- Carries an 8 kg battery low in an indoor robot, and ties its three wheel blocks together at the top.
- Datum: floor, midway between the legs; y forward, z up.
- Block tops at z = 94.35. M6 bolts from above at (±144.3, 98), (±174.3, 46), (±168.6, 112), (±198.6, 60), (±30, −204), (±30, −232).
- Battery: 275 × 165 mm, centred at (0, 52). Its strap needs M4 threads at (±154.5, 26) and (±154.5, 54), its front stop at (±48, 143).
- Two 38.1 mm square leg tubes pass at (±75, −50).
- The wheels begin 226 mm from (0, −20), in the directions 30°, 150° and 270°.
- A motor driver below has M4 screws at (0, 62) and (0, 128), to be reached with the deck in place.
- Load: three times the battery's weight over bumps.
- 100 a year.

Everything that meets this part lies in one plane, so a flat plate does the job: 4.76 mm mild steel, laser-cut, then drilled and tapped, and painted black.

The outline spreads over the two front blocks and narrows to a neck 80 to 96 mm wide, which runs back between the leg tubes to the rear block. The front part stops about 4 mm short of the tubes. Its outer edges end with the blocks, some 6 mm from the wheels.

Thickness is set by the threads more than by strength. It gives an M4 screw nearly seven turns, so strap and stop need no nuts under the deck. As a beam between the front blocks it carries 235 N × 289 / 8 = 8.5 N m on about 585 mm³, or 15 MPa.

Two 12 mm holes let a key and the 7 mm screw heads of the driver pass.

The part in build123d (millimetres):

```python
"""Battery deck."""

import math
from build123d import *

SKIRT_Z = 24
WHEEL_CENTRE_Y, WHEEL_ANGLES = -20, {"right": 30, "left": 150, "rear": 270}
WHEEL_D = 127
BLOCK_HEIGHT = 64
BLOCK_BOLTS = [(x, r) for x in (-30, 30) for r in (184, 212)]
BASE_T = 6.35
PLATE_T = 4.76
DECK_Z = SKIRT_Z + BASE_T + BLOCK_HEIGHT
DECK_OUTLINE = ((40, -240, 6), (40, -110, 10), (48, -27, 6), (156, -27, 10), (210, 57, 6), (171, 124, 6), (110, 152, 10))
DRIVERS, DRIVER = [(155, -62), (-155, -62), (0, 95)], (56, 76, 24)
BATTERY, BATTERY_Y = (275, 165, 98), 52  # with the covers at the front of the robot's feet, strap and stop off, the pack slides out forward
STRAP_Y = 40
STRAP_FOOT = 24
BATTERY_STOP = (120, 16)
CLEAR = {2: 2.4, 3: 3.4, 4: 4.5, 5: 5.5, 6: 6.6}


def polar(r, angle):
    return r * math.cos(math.radians(angle)), r * math.sin(math.radians(angle))


def both(*points):
    """Each point and its mirror image in x."""
    return [(side * p[0], *p[1:]) for p in points for side in (-1, 1)]


def rounded(corners):
    """A face through corners (u, v, radius)."""
    face = Face(Wire.make_polygon([c[:2] for c in corners]))
    for u, v, radius in corners:
        if radius:
            face = face.fillet_2d(radius, [face.vertices().sort_by_distance((u, v, 0))[0]])
    return face if face.normal_at().Z > 0 else -face


def symmetric(half):
    return rounded([*half, *((-u, v, r) for u, v, r in reversed(half))])


def wheel_frame(angle):
    """z out along an axle from the middle of the base, y up."""
    return Plane((0, WHEEL_CENTRE_Y, WHEEL_D / 2), x_dir=polar(1, angle + 90), z_dir=polar(1, angle)).location


def spot(frame, *point):
    return (frame * Pos(*point)).position


BLOCK_HOLES = [tuple(spot(wheel_frame(a), x, 0, r))[:2] for a in WHEEL_ANGLES.values() for x, r in BLOCK_BOLTS]
DRIVER_HOLES = [(0, 5 - DRIVER[1] / 2), (0, DRIVER[1] / 2 - 5)]
STRAP_HOLES = both(*((BATTERY[0] / 2 + STRAP_FOOT - 7, STRAP_Y + y) for y in (-14, 14)))
STOP_HOLES = both((BATTERY_STOP[0] / 2 - 12, BATTERY_Y + (BATTERY[1] + BATTERY_STOP[1]) / 2 + 0.5))
outline = symmetric(DECK_OUTLINE)
z = DECK_Z
thickness = PLATE_T
holes = {
        CLEAR[6]: BLOCK_HOLES, 4: STRAP_HOLES + STOP_HOLES, 12: [(0, DRIVERS[-1][1] + y) for _, y in DRIVER_HOLES]}

with BuildPart() as part:
    with BuildSketch(Plane.XY.offset(z)):
        add(outline)
        for d, places in holes.items():
            with Locations(*places):
                Circle(d / 2, mode=Mode.SUBTRACT)
    extrude(amount=thickness)

result = part.part
```
